We need the piston for a double-rod hydraulic cylinder that pushes a forklift attachment sideways, 100 mm each way from the middle. The tube is honed to 45 mm. Seals and guides may only run within 124 mm of its middle.

A rod comes in from each side, and the two must end up in line. Each has a 19.9 mm shoulder, then a pilot 13.97 across and 7 long, then an M12 x 1.5 thread that ends 19 from the shoulder. The rods push and never pull. The one in front takes up to 31.9 kN, at 250 bar. At each end of travel the piston lands on a fixed ring, 21 inside and 32 outside, whose place can be set to suit you.

The bought seal wants a groove 5 wide with a 39 mm root. The guide strip is 5.6 wide and 1.5 thick. No oil may leak from one side to the other. 600 a year.

The piston has to line up two rods and keep two oil chambers apart. I turn it from ductile iron, which machines well and takes the rod's shoulder: 31.9 kN on the ring between 14.6 and 19.9 mm is 222 MPa.

Each face has a 14 mm bore, 7.5 deep, that centres the pilot with 0.03 mm of play. Behind it is the M12 x 1.5 thread, which takes none of the push. It holds the rod in place against the oil that creeps in under its end: 250 bar on 19.9 mm is 7.8 kN, or 88 MPa on the thread's stress area of 88 mm². The holes are blind, 23.8 deep, and leave a web of 8.4 mm, so no oil can pass along the threads. Two holes and the web make the length 56 mm.

The seal groove is in the middle, with a guide groove 10 mm to each side. At full travel the outer guide's edge is 112.8 mm from the tube's middle, inside the 124 allowed. The body is 44.7 mm across, so only seal and guides touch the bore. The edges have 1 mm chamfers.

The part in build123d (millimetres):

```python
"""Shift piston. A rod is centred in each face and screws into it; the holes are blind, so that no oil passes the seal."""

from types import SimpleNamespace
from build123d import *

SHIFT = SimpleNamespace(outer=55, bore=45, rod=20, thread=48, nose=34, y=29, z=455, stroke=100)
FINE = 1.5  # pitch of the rods' threads
PISTON_PLAY, BAND_PLAY = 0.3, 0.1
PISTON_SEAL_W, PISTON_SEAL_DEPTH, BAND_W, BAND_T = 5, 3, 5.6, 1.5
SHIFT_PISTON_L, SHIFT_BAND_AT = 56, 10
STUB_THREAD, STUB_L = 12, 19
PILOT_D = 14
PILOT_L = 7
X = Vector(1, 0, 0)
Z = Vector(0, 0, 1)


def outline(corners):
    """A closed sketch through corners (u, v), or (u, v, radius) where they are rounded."""
    with BuildSketch() as sketch:
        Polygon(*[corner[:2] for corner in corners], align=None)
        for corner in corners:
            if len(corner) == 3:
                fillet(sketch.vertices().sort_by_distance((*corner[:2], 0))[0], corner[2])
    return sketch.sketch


def section(points):
    """The half section of a round piece, through points (diameter, z)."""
    return Plane.XZ * outline([(d / 2, z) for d, z in points])


def groove(root, rim, middle, width):
    """The section of a square groove between two diameters."""
    return section([(root, middle - width / 2), (rim, middle - width / 2), (rim, middle + width / 2), (root, middle + width / 2)])


def at(point, way, up=None):
    """A place whose z axis points along way and whose x axis points along up."""
    way = Vector(way)
    return Plane(origin=point, x_dir=up or (X if abs(way.Z) > 0.9 else Z), z_dir=way).location


def piston_grooves(cylinder, seal, bands):
    """Root diameter, middle and width of a piston's grooves."""
    return [(cylinder.bore - 2 * PISTON_SEAL_DEPTH, seal, PISTON_SEAL_W)] + [(cylinder.bore - BAND_PLAY - 2 * BAND_T, z, BAND_W) for z in bands]


SHIFT_PISTON_GROOVES = piston_grooves(SHIFT, 0, (-SHIFT_BAND_AT, SHIFT_BAND_AT))
STUB_TAP_L, STUB_DRILL_L = STUB_L + 2.3, STUB_L + 4.8
PILOT_DEPTH = PILOT_L + 0.5

with BuildPart() as part:
    Cylinder((SHIFT.bore - PISTON_PLAY) / 2, SHIFT_PISTON_L)
    chamfer(part.edges().filter_by(GeomType.CIRCLE), 1)
    for root, middle, width in SHIFT_PISTON_GROOVES:
        revolve(groove(root, SHIFT.bore, middle, width), Axis.Z, mode=Mode.SUBTRACT)
    with Locations(*[at(way * Z * SHIFT_PISTON_L / 2, way * Z) for way in (-1, 1)]):
        CounterSinkHole(PILOT_D / 2, PILOT_D / 2 + 0.3, PILOT_DEPTH, 90)
        Hole(STUB_THREAD / 2, STUB_TAP_L)
        Hole((STUB_THREAD - FINE) / 2, STUB_DRILL_L)

result = part.part
```
